Between the hot block and the cooled sink of a 3D printer's print head, one piece has to carry the block and yet pass little heat. Heights count up from the nozzle's inner end, against which the piece seals. The block, at 250 °C, has an M6 thread up to 4.5. The sink, near 40 °C, begins at 8 with a 7 mm bore that ends at 19.6 in a 118° drill point; an M3 set screw enters it from the front at 14. A PTFE tube, 4 outside, comes down through everything and butts on the nozzle. Filament pushes the block away with 41 N. If a print jams, 34 N act sideways on the nozzle's tip, 13 below zero. The block must be free to lock at any angle. Make 10,000 a year.

Heat and bending meet in the neck. Stainless 303 conducts poorly and turns well. A neck of 4.8 round the tube's 4.1 bore, 5 long, has 4.89 mm² and passes 16 × 4.89 / 5 / 1000 × 210 = 3.3 W.

The sideways load bends its upper end with 34 × 22 / 5.08 = 147 MPa, against about 240. A 1 mm radius leads into the shank there, because a square corner would raise the peak. The hot end sees 120 MPa and 8 more from the filament, against about 165; its corner is square, so a hard jam is to be tested.

Below is 5 mm of M6 thread. Above, a 6.96 shank fits the sink's bore, and its coned end seats in the drill point. A groove 3.2 wide and 6.4 across takes the set screw's tip, so the block cannot slide out if the screw eases by up to half a turn. The groove runs all round, since the thread locks at any angle. A 60° countersink of 5.5 guides the tube in.

The part in CadQuery (millimetres):

```python
"""Heat break. M6 into the heater block, which hangs on it alone; the tube runs through it and butts on the nozzle.

The shank goes into the heat sink with heat-sink paste; the block is turned square, and the set screw is tightened into the groove with 0.3 N m."""

import math
import cadquery as cq

SIDES = (-1, 1)
POINT, LEAD_IN = 0.6, math.tan(math.radians(30))  # depth of a drill's point for each mm of radius; flare of a 60 degree cone
NOZZLE_DROP = 47
BREAK_D, BREAK_COLD, BREAK_NECK, BREAK_HOT, BREAK_WAIST, BREAK_MOUTH = 6, 10, 5, 5, 4.8, 5.5
BREAK_SHANK, BREAK_PLAY, BREAK_EDGE, BREAK_SCREW_Z = 7, 0.04, 0.5, -20
BREAK_ROOT, BREAK_GROOVE_D, BREAK_GROOVE_W = 1, 6.4, 3.2  # radius from neck to shank; a groove for the set screw's tip
NOZZLE_L = 13
BREAK_Z, BREAK_L = NOZZLE_L - NOZZLE_DROP, BREAK_HOT + BREAK_NECK + BREAK_COLD  # it seals on the nozzle's end
BREAK_GROOVE = [BREAK_SCREW_Z - BREAK_Z + a * BREAK_GROOVE_W / 2 for a in SIDES]  # its flanks, from the hot end
TUBE_SEAT = 4.1

out, waist, shank, neck, edge = BREAK_D / 2, BREAK_WAIST / 2, (BREAK_SHANK - BREAK_PLAY) / 2, BREAK_HOT + BREAK_NECK, BREAK_EDGE
mouth, bore, groove, (low, high) = BREAK_MOUTH / 2, TUBE_SEAT / 2, BREAK_GROOVE_D / 2, BREAK_GROOVE

throat = (
    cq.Workplane("XZ")
    .moveTo(bore, 0)
    .lineTo(out - edge, 0)
    .lineTo(out, edge)
    .lineTo(out, BREAK_HOT)
    .lineTo(waist, BREAK_HOT)
    .lineTo(waist, neck - BREAK_ROOT)
    .tangentArcPoint((waist + BREAK_ROOT, neck), relative=False)
    .lineTo(shank, neck)
    .lineTo(shank, low)
    .lineTo(groove, low)
    .lineTo(groove, high)
    .lineTo(shank, high)
    .lineTo(shank, BREAK_L - POINT * (shank - mouth))
    .lineTo(mouth, BREAK_L)
    .lineTo(bore, BREAK_L - (mouth - bore) / LEAD_IN)
    .close()
    .revolve(360, (0, 0, 0), (0, 1, 0))
)

result = throat
```
